A sprung index plunger keeps passers-by from twisting the barrel off our litter robot. Please design what holds that plunger under the plastic deck.

Take the plunger's axis and the deck's underside as datum, with x pointing outward from the robot's centre. The deck is 4.5 mm thick. It has a 12.2 mm hole on the axis and two 6.6 mm holes at x = −16, y = ±14. The plunger has an M12 × 1.5 thread 20 mm long above its hexagon; its 6 mm pin ends 26 mm above the hexagon's seat and must stand 5.5 mm above the deck's top. M6 × 20 screws come down through the deck with 1.6 mm washers.

Ribs leave room from x = −30 to +13 and y = ±34. The barrel pushes the pin sideways with 170 N. Outdoor use, dry days. Two a year.

The pin's height fixes the thickness: 26 − 5.5 − 4.5 = 16 mm from the hexagon's seat to the deck. That also gives the M12 thread 16 mm of hold, and leaves 4 mm of it standing in the deck's hole, where the deck helps to take the side push.

I mill the block from 6061-T6 flat bar. Aluminium holds a fine thread that is screwed in and out, and needs no paint on dry days.

In plan it is 36 × 44 mm with 4 mm corners, set 7 mm inward of the plunger so that it surrounds all three holes. At least 5 mm of metal remains outside each, and the ribs stay clear. The two M6 holes are tapped right through; after washer and deck, a 20 mm screw still engages 13.9 mm. No loose nuts have to be held under the deck.

The model, in FreeCAD:

```python
"""Catch block. z points up from the hexagon's seat; the deck's underside is at z = 16."""

import FreeCAD as App
import Part
from FreeCAD import Vector

CATCH_BLOCK, CATCH_BLOCK_X, CATCH_CORNER = (36, 44, 16), -7, 4  # x outward from the pin
CATCH_SCREWS = ((-16, -14), (-16, 14))
PLUNGER_D = 12

length, width, thick = CATCH_BLOCK
block = Part.makeBox(length, width, thick, Vector(CATCH_BLOCK_X - length / 2, -width / 2, 0))
corners = [e for e in block.Edges if e.BoundBox.ZLength > thick / 2]
block = block.makeFillet(CATCH_CORNER, corners)

holes = [Part.makeCylinder(PLUNGER_D / 2, thick + 2, Vector(0, 0, -1))]  # M12 x 1.5
for x, y in CATCH_SCREWS:  # M6
    holes.append(Part.makeCylinder(3, thick + 2, Vector(x, y, -1)))
block = block.cut(holes)

result = block
Part.show(result)
```
